Grippers bolt to this part at the end of a 12 kg robot arm, and plants change them often. The tool face is the datum and follows ISO 9409-1-50-4-M6: a 63 mm pilot, a central recess of 31.5 mm, four M6 on a 50 mm circle from 0°, and a 6 mm pin hole on that circle at 45°. Behind it, the wrist's end has a round pocket of 66 mm. Its rim lies 6.5 mm behind the datum and its floor 13.5 mm. The floor is 5 mm thick, with a 20 mm hole in the middle that opens into the wrist, and four 4.5 mm holes on a 50 mm circle, from 22.5°, for M4 × 12 screws from the inside. A 2.5 mm dowel at 225° stands 3 mm out of it. The last joint can put 70 N m through the flange. Every gram here comes off the payload. 500 a year.

Weight decides the metal: in 6061 the flange weighs about 0.10 kg, in steel 0.30 kg. It is turned, so that pilot, recess and rear seat share an axis, then drilled, tumbled and anodised.

The rear is 65.96 mm across and drops into the 66 mm pocket. It stands 1.5 mm above the rim before it steps down to the 63 mm pilot, with a 1 mm fillet in the corner. The recess is 6 mm deep and leaves 7.5 mm behind it.

The M6 holes are tapped 8 mm deep and blind, so nothing leaks through them into the wrist. The rear seat has no seal of its own: at assembly it needs a film of liquid gasket on the pocket's floor, outside the screws, or spray creeps in to the 20 mm hole.

With grippers changed often, M6 threads in bare 6061 would wear, and a stripped thread can drop the tool. So each is a stainless wire thread insert, M6 and 6 mm long, in a hole drilled 6.3 mm and tapped 7.3 mm for the insert. The inserts go in after anodising, and their tangs are broken off and taken out, so that the gripper's screws can pass. From behind, four M4 threads take the screws, which reach 7 mm in. They lie on the same circle as the M6 threads and the pin hole, 22.5° away from them, which leaves almost 5 mm of metal beside the pin hole, and 4 mm beside the inserts. At 70 N m each M4 holds 700 N across its axis, and the dowel sets the angle.

The model, in CadQuery:

```python
"""Tool flange. Its axis is z, which points out toward the gripper. The tool face, the brief's datum, lies at z = 103.5, and the rear at z = 90."""

import cadquery as cq

PLAY = 0.04  # pilots and spigots, off the shaft
TIGHT = 0.02  # off the tool pilot, which makes it 62.98, within h8
REAM = 0.2  # a pilot drill under its reamer
LEAD_IN = 0.5
EDGE = 0.3
PITCH = {2: 0.4, 2.5: 0.45, 3: 0.5, 4: 0.7, 5: 0.8, 6: 1}
DOWEL = (2.5, 6)

TOOL_FACE = 103.5
TOOL_BODY_FACE = 97
TOOL_PILOT, TOOL_PCD, TOOL_M, TOOL_RECESS, TOOL_RECESS_DEPTH, TOOL_PIN, TOOL_PIN_ANGLE = 63, 50, 6, 31.5, 6, 6, 45  # ISO 9409-1-50-4-M6
TOOL_STEP, TOOL_STEP_H, TOOL_BLEND = 66, 1.5, 1
TOOL_PIN_DEPTH, TOOL_THREAD = 7, 8
TOOL_DRILL, TOOL_TAP = 6.3, 7.3  # for stainless M6 wire thread inserts, 6 long, set after anodising
TOOL_SEAT = 90
TOOL_SCREW, TOOL_SCREW_ANGLES, TOOL_DOWEL_ANGLE = (4, 12), (22.5, 112.5, 202.5, 292.5), 225


def tool_flange_section():
    step, floor = TOOL_BODY_FACE + TOOL_STEP_H, TOOL_FACE - TOOL_RECESS_DEPTH
    step_r, pilot_r, recess_r = (TOOL_STEP - PLAY) / 2, (TOOL_PILOT - TIGHT) / 2, TOOL_RECESS / 2
    return (
        cq.Workplane("XZ")
        .moveTo(0, TOOL_SEAT)
        .lineTo(step_r - LEAD_IN, TOOL_SEAT)
        .lineTo(step_r, TOOL_SEAT + LEAD_IN)
        .lineTo(step_r, step - EDGE)
        .lineTo(step_r - EDGE, step)
        .lineTo(pilot_r + TOOL_BLEND, step)
        .tangentArcPoint((-TOOL_BLEND, TOOL_BLEND), relative=True)
        .lineTo(pilot_r, TOOL_FACE - LEAD_IN)
        .lineTo(pilot_r - LEAD_IN, TOOL_FACE)
        .lineTo(recess_r + LEAD_IN, TOOL_FACE)
        .lineTo(recess_r, TOOL_FACE - LEAD_IN)
        .lineTo(recess_r, floor)
        .lineTo(0, floor)
        .close()
    )


flange = tool_flange_section().revolve(360, (0, 0, 0), (0, 1, 0))

# Tool face: threads for the inserts, and the reamed pin hole with its pilot 1 deeper
flange = (
    flange.copyWorkplane(cq.Workplane("XY", origin=(0, 0, TOOL_FACE)))
    .polarArray(TOOL_PCD / 2, 0, 360, 4)
    .circle(TOOL_TAP / 2)
    .cutBlind(-TOOL_THREAD)
    .polarArray(TOOL_PCD / 2, 0, 360, 4)
    .circle(TOOL_DRILL / 2)
    .cutBlind(-(TOOL_THREAD + 3 * PITCH[TOOL_M]))
    .polarArray(TOOL_PCD / 2, TOOL_PIN_ANGLE, 360, 1)
    .circle(TOOL_PIN / 2)
    .cutBlind(-TOOL_PIN_DEPTH)
    .polarArray(TOOL_PCD / 2, TOOL_PIN_ANGLE, 360, 1)
    .circle((TOOL_PIN - REAM) / 2)
    .cutBlind(-(TOOL_PIN_DEPTH + 1))
)

# Rear: tapped holes with their tap drill three pitches deeper, and the reamed dowel hole
screw_m = TOOL_SCREW[0]
dowel_d, dowel_depth = DOWEL[0] + PLAY, DOWEL[1] / 2 + 0.5
flange = (
    flange.copyWorkplane(cq.Workplane("XY", origin=(0, 0, TOOL_SEAT)))
    .polarArray(TOOL_PCD / 2, TOOL_SCREW_ANGLES[0], 360, len(TOOL_SCREW_ANGLES))
    .circle(screw_m / 2)
    .cutBlind(TOOL_THREAD)
    .polarArray(TOOL_PCD / 2, TOOL_SCREW_ANGLES[0], 360, len(TOOL_SCREW_ANGLES))
    .circle((screw_m - PITCH[screw_m]) / 2)
    .cutBlind(TOOL_THREAD + 3 * PITCH[screw_m])
    .polarArray(TOOL_PCD / 2, TOOL_DOWEL_ANGLE, 360, 1)
    .circle(dowel_d / 2)
    .cutBlind(dowel_depth)
    .polarArray(TOOL_PCD / 2, TOOL_DOWEL_ANGLE, 360, 1)
    .circle((round(dowel_d, 1) - REAM) / 2)
    .cutBlind(dowel_depth + 1)
)

result = flange
```
